In a robot's door drive, this pin joins a 6 mm thick crank to a 3 mm link that lies flat under it, and both may turn on it. The two holes are reamed to 4.03 mm, 14 mm from the crank's shaft; a clutch limits the shaft to 2.5 N m, and at both ends of the swing the link stands at only 40° to the crank. Screw heads pass 2.9 mm above the crank, the joint sits beside a food compartment that is washed, and 6,000 pins are needed a year.

The worst force comes at the ends of the swing: 2.5 / (0.014 × sin 40°) = 278 N. The link hangs on one side of the crank, so the pin is bent as well as sheared. With a lever of 1.8 mm, half the link plus the end play, a 3.98 mm pin sees 278 × 1.8 / 6.2 mm³ = 81 MPa, which 303 stainless carries easily. It needs no plating that could wear off in the joint.

The pin is turned complete from bar in one chucking. Its head is 6 mm across and only 1.2 mm high, so it passes under the screws with 1.7 mm to spare.

A groove for a 3.2 mm retaining clip lies 9.3 mm below the head. Crank and link take up 9 mm of that, and 0.3 mm is left so that they turn freely. A chamfered tip finds the holes.

The model, in CadQuery:

```python
"""Crank pin."""

import cadquery as cq

PLATE = 3
THICK = 6
HINGE_PIN_D = 5
LINK_PIN_D = 4
END_PLAY = 0.2
PIN_HEAD = 1.2


def turned(*profile):
    """A round body about z from its half section (r, z)."""
    return cq.Workplane("XZ").polyline(profile).close().revolve(360, (0, 0), (0, 1))


CLIPS = {HINGE_PIN_D: (4, 9, 0.7), LINK_PIN_D: (3.2, 7, 0.6)}  # DIN 6799: groove, outside, thickness
CRANK_GRIP = THICK + PLATE + 1.5 * END_PLAY


def pin_profile(d, grip):
    """A headed pin with a clip groove; the head bears at z = 0."""
    r, (groove, _, t) = d / 2 - 0.01, CLIPS[d]
    past, end = -grip - t - 0.05, -grip - t - 1.5
    return [
        (0, PIN_HEAD),
        (d / 2 + 1, PIN_HEAD),
        (d / 2 + 1, 0),
        (r, 0),
        (r, -grip),
        (groove / 2, -grip),
        (groove / 2, past),
        (r, past),
        (r, end + 0.4),
        (r - 0.4, end),
        (0, end),
    ]


result = turned(*pin_profile(LINK_PIN_D, CRANK_GRIP))
```
